A toothed belt of 5 mm HTD pitch, 9 mm wide, turns a robot's wrist, and this is the pulley on its motor. It must give a ratio of 1:1.5 to a pulley of 24 teeth, whose one flange is on the motor's side. Measured from the shoulder of the motor's shaft, the shaft is 8 mm across and 20 mm long, with a 3 mm key that rises 1.2 mm above it and an M3 thread in its end. The belt runs from 1.5 to 10.5 mm out. The motor gives up to about 0.65 N m and turns at 4,500 rpm, with frequent reversals, in a closed dry room. The belt goes on before this pulley does. Sixty a year are required.

The ratio asks for 16 teeth, which makes the pulley 24.3 mm across. Belt pull is small, 0.65 N m / 12.7 mm = 51 N, so aluminium carries it and adds little inertia at the motor. The blank is turned from 6061, then the 16 grooves and the keyway are cut.

The toothed length is 11 mm for a 9 mm belt. Beyond it the pulley steps out to 29.3 mm and forms a flange on the outer side only. With the other pulley's flange on the motor's side, the belt is held both ways, and the pulley can still slide in under it.

At 20.5 mm the pulley is 0.5 mm longer than the shaft, so an end screw and washer clamp it against the shoulder. Between keyway and tooth root 4.4 mm of metal remains.

The model, in build123d:

```python
"""Motor pulley."""

from math import cos, radians, sin
from types import SimpleNamespace as Sizes
from build123d import *

LEAD_IN = 0.5
SERVO_40 = Sizes(side=40, corner=54, flange=5, pilot=(30, 2.5), circle=46, bolt=4, shaft=8, shoulder=5, tip=25, key=3, end=3, stator=52, brake=26, encoder=22, sockets=(15.5, 4), plugs=())
KEY_RISE, KEY_ROOM = {3: 1.2, 5: 2}, 0.3  # DIN 6885
BELT_PITCH = 5
SMALL_TEETH = 16
GROOVE_DEPTH, GROOVE_ROOT, GROOVE_TIP, GROOVE_FLARE, PITCH_LINE = 2.16, 1.56, 0.48, 7, 0.57  # HTD 5M: depth, radii, each flank's angle
PULLEY_W = 11


def polar(radius, angle):
    return radius * cos(radians(angle)), radius * sin(radians(angle))


def block(x, y, z, mode=Mode.ADD):
    with Locations((x[0], y[0], z[0])):
        Box(x[1] - x[0], y[1] - y[0], z[1] - z[0], align=Align.MIN, mode=mode)


def outline(points):
    """The (radius, z) corners of a profile given as (diameter, z) or (diameter, z, chamfer)."""
    flat, out = [Vector(p[0] / 2, p[1]) for p in points], []
    for k, (point, here) in enumerate(zip(points, flat)):
        beside = (flat[k - 1], flat[(k + 1) % len(flat)])
        out += [here + (other - here).normalized() * point[2] for other in beside] if len(point) > 2 else [here]
    return [(round(p.X, 4), round(p.Y, 4)) for p in out]


def polygon(points):
    with BuildLine() as line:
        Polyline(*points, close=True)
    face = Face(line.wire())
    return face if face.normal_at().Z > 0 else -face


def turn(points, mode=Mode.ADD):
    revolve(Plane.XZ * polygon(outline(points)), Axis.Z, mode=mode)


def keyway(servo, z0, z1):
    block((0, servo.shaft / 2 + KEY_RISE[servo.key] + KEY_ROOM), (-servo.key / 2, servo.key / 2), (z0, z1), Mode.SUBTRACT)


def pulley_d(teeth):
    return round(teeth * BELT_PITCH / 3.14159 - 2 * PITCH_LINE, 2)


def pulley_teeth(teeth):
    """The toothed section: each groove has a round root, flanks that open outward, and rounded tips."""
    radius = pulley_d(teeth) / 2
    root = Vector(*polar(GROOVE_ROOT, 90 + GROOVE_FLARE))
    mouth = root + Vector(*polar(GROOVE_DEPTH, GROOVE_FLARE))
    with BuildSketch() as groove:
        with BuildLine():
            Polyline(root, mouth, (mouth.X, -mouth.Y), (root.X, -root.Y))
            ThreePointArc(root, (-GROOVE_ROOT, 0), (root.X, -root.Y))
        make_face()
    with BuildSketch() as section:
        Circle(radius)
        with PolarLocations(radius - GROOVE_DEPTH + GROOVE_ROOT, teeth):
            add(groove.sketch, mode=Mode.SUBTRACT)
        fillet([v for v in section.vertices() if abs(Vector(v).length - radius) < 0.01], GROOVE_TIP)
    return section.sketch


def pulley_grooves(teeth, z):
    with BuildSketch(Plane.XY.offset(z)) as waste:
        Circle(pulley_d(teeth))
        add(pulley_teeth(teeth), mode=Mode.SUBTRACT)
    extrude(waste.sketch, amount=-PULLEY_W, mode=Mode.SUBTRACT)


MOTOR_PULLEY_LONG = SERVO_40.tip - SERVO_40.shoulder + 0.5
MOTOR_PULLEY = [(SERVO_40.shaft, 0, LEAD_IN), (pulley_d(SMALL_TEETH), 0), (pulley_d(SMALL_TEETH), PULLEY_W), (pulley_d(SMALL_TEETH) + 5, PULLEY_W), (pulley_d(SMALL_TEETH) + 5, MOTOR_PULLEY_LONG),
                (SERVO_40.shaft, MOTOR_PULLEY_LONG)]

with BuildPart() as pulley:
    turn(MOTOR_PULLEY)
    pulley_grooves(SMALL_TEETH, PULLEY_W)
    keyway(SERVO_40, 0, MOTOR_PULLEY_LONG)

result = pulley.part
```
